A drone's battery slides in from the tail under the body's floor. This part locks it there, and a fingertip on the right frees it.

Datum: centreline, x right; z up from the floor's underside.

- The floor is 1.5 mm thick, with a plate 4.5 mm up. Between them runs a guide across the craft, 5.4 mm wide.
- Floor slots of that width: x -27.1 to -16.7 and 27.2 to 34.5. The part is dropped in from above before the plate goes on, and must then stay captive.
- A spring, 2.8 mm across, pushes right from a seat at x -35. It is 12 mm long at rest, giving 4 N, and takes 3.8 mm of travel.
- The battery's lip, on the left, spans x -17 to -20 and z -2.7 to -0.3. Its rear end must be held against 65 N. Its front end, which widens from x -15.5 to -20 over 12 mm, must push the part aside on the way in.
- The battery's right side is at x 34.8, its top at z -6.5.
- No grease; 1,000 a year.

Pushing from the right has to clear a lip on the left, so a single bar across the craft does it: button at one end, tooth at the other. Acetal slides on the plastic floor without grease.

The bar is 5 mm wide and 2.8 mm thick in a space of 3 mm. Its left end, at x -23, takes the spring. The tooth reaches down through the floor and covers the lip's full 3 x 2.4 mm, so 65 N gives 9 MPa. A 45 degree ramp takes 2.5 mm off its rear side. That is less than the lip's 3 mm, but the lip's tapered front comes in at x -15.5, clear of the tooth, and pushes it aside as it widens.

The button hangs under the floor on a 3.5 mm stem, and the ends of the slot stop that stem after 3.8 mm. The button is 7 mm long and the slot 7.3, so the latch drops in when held fully to the left. Once the spring pushes it right, the button hooks under the floor. It stands 3.2 mm out from the battery's side.

The mould opens sideways, across the bar, so the ramp needs no slide.

The part in OpenSCAD (millimetres):

```openscad
// Latch. Lies across the floor. Pushing its button on the right draws its tooth from behind the
// battery's lip on the left; the tooth's ramp faces the incoming battery.
//
// Here the floor's underside is at z = 49.5, and y runs toward the tail from the middle of the bar's width.

$fn = 96;

WALL = 1.5;
FLOOR_Z = 49.5;
SPINE_NECK = 17;
SPINE_TOP = 49.2;
LIP_T = 2.4;
LATCH_W = 5;
LATCH_T = 2.8;
LATCH_END_X = -23;
BUTTON_X = 31;
BUTTON_STEM = 3.5;
BUTTON_OUT_X = 38;
LATCH_LOW = 44.5;

FLOOR_TOP = FLOOR_Z + WALL;
LIP_Z = SPINE_TOP - LIP_T;

low = FLOOR_TOP + 0.05;
top = low + LATCH_T;
tooth = -SPINE_NECK;

module side() {
    polygon([
        [LATCH_END_X, top],
        [LATCH_END_X, LIP_Z],
        [tooth, LIP_Z],
        [tooth, low],
        [BUTTON_X, low],
        [BUTTON_X, LATCH_LOW],
        [BUTTON_OUT_X, LATCH_LOW],
        [BUTTON_OUT_X, FLOOR_Z - 0.4],
        [BUTTON_X + BUTTON_STEM, FLOOR_Z - 0.4],
        [BUTTON_X + BUTTON_STEM, top]
    ]);
}

module ramp() {
    polygon([
        [tooth, 0],
        [tooth + 0.1, LATCH_W / 2 + 0.1],
        [tooth - 2.6, LATCH_W / 2 + 0.1]
    ]);
}

module latch() {
    difference() {
        rotate([90, 0, 0])
            linear_extrude(height = LATCH_W, center = true)
                side();
        translate([0, 0, LIP_Z - 0.1])
            linear_extrude(height = FLOOR_Z - LIP_Z + 0.1)
                ramp();
    }
}

latch();
```
